At its front top end a blimp's gondola needs a piece that joins the side plates, rests against the belly and steadies the outer shell. Heights are from the axis of the tilt shaft, the cross tube that carries both motors, widths from the ship's middle.

- Side plates: inner faces 85 mm out, top edges at 245. Each has 4 mm holes at 215 and 235.
- Belly: its lowest line is at 275.6. It is curved at a radius of 1,380 mm across the ship, and nearly straight along it.
- Shell: inner face 151 mm out at height 254, leaning outward by 7 degrees. An M4 screw comes through it there on each side, square to its face, and is undone at every battery change.

The suspension lines press the piece against the belly with about 40 N. The belly is a soft gas skin, so it needs a broad, smooth seat. Twelve a year.

Three neighbours at three angles, one of them curved, call for a printed piece. PA12 sintered from powder needs no mould and is kind to the skin.

The body is a web 20 mm thick between the side plates. On top a flange 56 mm long and 3 mm thick follows the belly for about 258 mm across the ship. The gas, at 3 mbar, bears only about 4 N of the 40 N over that area; the skin's pull round the flange's edge bears the rest. Left sharp, that edge and its four corners would dig into the skin, so the corners are rounded to 10 mm, with the tape cut to match, and the edges toward the belly to 1.5 mm. Hook-and-loop tape, 2 mm thick, lies between the flange and the belly and keeps the gondola in place.

Lugs pass 1 mm above the plates' top edges and reach out to the shell, with end faces that lean with it. Their screws are undone often, so each lug has a 5.6 mm hole for a heat-set M4 brass insert. A 5 mm hole would be 0.6 mm too small for the usual M4 insert, and 5.6 mm still leaves 5.2 mm of nylon above and below it. The side plates stay on, and 2.8 mm pilot holes for tapping screws are enough there.

Two windows of 56 x 50 mm save about 0.11 kg. They leave 25 mm of solid nylon behind each plate for the screws.

CAD program (FreeCAD, mm):

```python
"""Front saddle. Joins the side plates under the belly; its lugs steady the shell's rim."""

import math

import FreeCAD as App
import Part
from FreeCAD import Vector

AXIS_Z = 1950
HULL_ARCS = [(390, 54), (1090, 34), (3700, 18), (8900, 0), (18700, -12), (6500, -24), (1350, -49)]  # radius, slope at its end
CHORD_SAG = 0.15  # the arcs of the meridian are laid out in chords that stay this near them
FILM = 0.35
PATCH_T = 1
PATCH_TOP = FILM + PATCH_T  # a patch that crosses a seam steps over its tape, and is drawn without that step
PILOT_35 = 2.8
INSERT_D, INSERT_L = 5.6, 8  # the hole for the usual heat-set M4 insert, and the insert's length
SHAFT_X = 4300
SHAFT_Z = 295
FRAME_Y = 85
PAD_T = 2
SADDLE_X, SADDLE_T, SADDLE_Y, SADDLE_Z, SADDLE_PAD, SADDLE_SCREW_Z = {"Front saddle": -420, "Rear saddle": 120}, 20, 125, 205, 56, (215, 235)
SEAT_CORNER, SEAT_EDGE = 10, 1.5  # radii that keep the flange from digging into the skin
TUB_FLOOR = -55
TUB_RIM = 272
TUB_WALL = 1.5
TUB_FOOT, TUB_MOUTH = (-145, 730, 230), (-175, 930, 310)  # middle, length, width
LUG_Z = 254
LUG_H = 16


def polar(r, degrees):
    a = math.radians(degrees)
    return Vector(r * math.cos(a), 0, r * math.sin(a))


def meridian():
    """Points of the gas face from nose to tail, each with its outward normal."""
    nodes, slope = [(Vector(0, 0, 0), Vector(-1, 0, 0))], 90
    for radius, end in HULL_ARCS:
        centre = nodes[-1][0] - nodes[-1][1] * radius
        count = math.ceil(math.radians(slope - end) / math.sqrt(8 * CHORD_SAG / radius))
        normals = [polar(1, 90 + slope + (end - slope) * (k + 1) / count) for k in range(count)]
        nodes, slope = nodes + [(centre + n * radius, n) for n in normals], end
    return nodes


def section(x, lift=0):
    """The point (x, 0, radius) that lies lift outside the gas face at station x."""
    nodes = meridian()
    k = min(sum(p.x <= x for p, _ in nodes), len(nodes) - 1)
    (a, m), (b, n) = nodes[k - 1], nodes[k]
    t = (x - a.x) / (b.x - a.x)
    return (a + m * lift) * (1 - t) + (b + n * lift) * t


def run(start, end, lift):
    return [section(start, lift), *(p + n * lift for p, n in meridian() if start + 0.02 < p.x < end - 0.02), section(end, lift)]


def layer(start, end, low, high, arc):
    """A sheet that lies on top of the hull between two lifts; with low None, all that is under it."""
    outer = run(start, end, high)
    inner = [Vector(outer[0].x, 0, 0), Vector(outer[-1].x, 0, 0)] if low is None else run(start, end, low)
    profile = Part.Face(Part.makePolygon([*inner, *outer[::-1], inner[0]]))
    profile.rotate(Vector(0, 0, 0), Vector(1, 0, 0), -arc / 2)
    return profile.revolve(Vector(0, 0, 0), Vector(1, 0, 0), arc)


def under_hull(x, z, solid):
    """A solid that was drawn on top of the hull, as seen from a piece whose origin lies below the belly at x and z."""
    place = App.Placement(Vector(-x, 0, AXIS_Z - z), App.Rotation(Vector(1, 0, 0), 180))
    return solid.transformed(place.toMatrix())


TUB_LEAN = math.atan((TUB_MOUTH[2] - TUB_FOOT[2]) / 2 / (TUB_RIM - TUB_FLOOR))


def flank(z, inset):
    """Half the gondola's width at a height."""
    return TUB_FOOT[2] / 2 + (z - TUB_FLOOR) * math.tan(TUB_LEAN) - inset


def on_flank(side, x, inset):
    """The start and outward direction of a screw that goes square through the shell into a saddle's lug."""
    out = Vector(0, side * math.cos(TUB_LEAN), -math.sin(TUB_LEAN))
    return Vector(x, side * flank(LUG_Z, 0), LUG_Z) - out * (inset * math.cos(TUB_LEAN)), out


HOOK_TOP = PATCH_TOP + PAD_T


def saddle_layer(name, low, high):
    x = SHAFT_X + SADDLE_X[name]
    return layer(x - SADDLE_PAD / 2, x + SADDLE_PAD / 2, low, high, math.degrees(2 * (SADDLE_Y + 4) / section(x).z))


name = "Front saddle"

x, top = SHAFT_X + SADDLE_X[name], LUG_Z - LUG_H / 2
half = [(FRAME_Y, SADDLE_Z), (FRAME_Y, top), *[(flank(z, TUB_WALL), z) for z in (top, top + LUG_H)], (SADDLE_Y, top + LUG_H + 4), (SADDLE_Y, TUB_RIM + 30)]
outline = [Vector(-SADDLE_T / 2, y, z) for y, z in half + [(-y, z) for y, z in half[::-1]]]
saddle = Part.Face(Part.makePolygon(outline + outline[:1])).extrude(Vector(SADDLE_T, 0, 0))
for y in (-32, 32):
    window = Part.makeBox(2 * SADDLE_T, 56, 50, Vector(-SADDLE_T, y - 28, top - 8 - 25))
    window = window.makeFillet(10, [e for e in window.Edges if math.isclose(e.Length, 2 * SADDLE_T, abs_tol=0.001)])
    saddle = saddle.cut(window)

saddle = saddle.fuse(under_hull(x, SHAFT_Z, saddle_layer(name, HOOK_TOP - 1, HOOK_TOP + 3))).removeSplitter()
saddle = saddle.cut(under_hull(x, SHAFT_Z, layer(x - SADDLE_PAD, x + SADDLE_PAD, None, HOOK_TOP, 20))).removeSplitter()
saddle = saddle.makeFillet(SEAT_CORNER, sorted(saddle.Edges, key=lambda e: e.Length)[:4])  # the flange's corners are the shortest edges
saddle = saddle.makeFillet(SEAT_EDGE, max(saddle.Faces, key=lambda f: f.Area).Edges)  # the seat is the largest face

holes = []
for side in (-1, 1):
    for z in SADDLE_SCREW_Z:
        holes.append(Part.makeCylinder(PILOT_35 / 2, 14, Vector(0, side * FRAME_Y, z), Vector(0, -side, 0)))
    start, out = on_flank(side, 0, TUB_WALL)
    holes.append(Part.makeCylinder(INSERT_D / 2, INSERT_L + 2, start, out * -1))

result = saddle.cut(holes)
Part.show(result)
```
